- Raises and lowers a 19 kg welding head on a hand slide, and holds it where it is left. A handwheel at each end lets the operator reach it from above or below.
- Datum: the middle of the slide. The end plates' inner faces are 90 mm away each way. Each holds a bush of 10 mm bore, 10 mm long, flush with that face.
- The slider carries a bronze nut, M12 x 1.75, and moves 50 mm each way.
- A steel collar, 10 by 14 mm and 5 mm thick, sits against the inner face of each bush and passes the thrust to it.
- The handwheels have 10 mm bores 24 mm deep, and start 102.3 mm from the middle. Each has an M5 set screw 10 mm further out.
- Load: 190 N along the axis, turned by hand. Flux dust.
- 200 a year.

Holding the head without a lock depends on the thread. M12 x 1.75 climbs at 2.9 degrees, well under the friction angle of steel on bronze at about 7, so the head stays put. Raising it takes about 190 N × 5.4 mm × tan 10° = 0.18 N m in the thread and 190 N × 6 mm × 0.12 = 0.14 N m at the collar, light work on a handwheel.

The thread is 169.8 mm long and ends 84.9 mm from the middle. Its ends are the shoulders for the collars, which leaves 0.1 mm of play at each bush. Beyond them, 9.95 mm journals run through the bushes and on into the handwheels, 248.6 mm over all. One diameter serves bush, collar and handwheel.

A flat 1 mm deep and 8 mm long lies under each set screw, so the handwheel cannot turn and no burr jams its bore.

The load is too small to need a strong steel. Free-cutting bar, turned and blackened, gives a clean thread.

The part in FreeCAD (millimetres):

```python
"""Vertical screw."""

import FreeCAD as App
import Part
from FreeCAD import Vector

KNOB_BORE = 10
KNOB_SET = 10
SLIDE_L = 180
SLIDE_END = (35, 12)
SLIDE_THREAD = (12, 1.75)
THRUST_COLLAR = (14, 5)
RUN = 0.05  # off the shaft in a running fit
BOTH = (-1, 1)


def section(steps, edge=0.5):
    """Half section of a turned piece from (diameter, z) corners, counter-clockwise; square outer corners get a chamfer."""
    points, corners = [], [Vector(d / 2, 0, z) for d, z in steps]
    for a, b, c in zip(corners[-1:] + corners, corners, corners[1:] + corners[:1]):
        u, v = (b - a).normalize(), (c - b).normalize()
        size = min(edge, 0.4 * (b - a).Length, 0.4 * (c - b).Length)
        outer = b.x > 0 and u.cross(v).y < -0.99
        points += [b - u * size, b + v * size] if outer and size > 0.15 else [b]
    return Part.Face(Part.makePolygon(points + points[:1]))


def knob_flat(z):
    """Flat for a knob's set screw."""
    return Part.makeBox(KNOB_BORE / 2 + 1, 2 * KNOB_BORE, 8, Vector(KNOB_BORE / 2 - 1, -KNOB_BORE, z - 4))


SLIDE_KNOB_Z, SLIDE_SHOULDER = SLIDE_L / 2 + SLIDE_END[1] + 0.3, SLIDE_L / 2 - 0.1 - THRUST_COLLAR[1]
knobs = BOTH

d, journal, shoulder = SLIDE_THREAD[0], KNOB_BORE - RUN, SLIDE_SHOULDER
low, high = (SLIDE_KNOB_Z + 22 * (side in knobs) for side in BOTH)
profile = section([(0, -low), (journal, -low), (journal, -shoulder), (d, -shoulder), (d, shoulder), (journal, shoulder), (journal, high), (0, high)], 0.3)
screw = profile.revolve(Vector(0, 0, 0), Vector(0, 0, 1), 360)
for side in knobs:
    screw = screw.cut(knob_flat(side * (SLIDE_KNOB_Z + KNOB_SET)))

result = screw
Part.show(result)
```
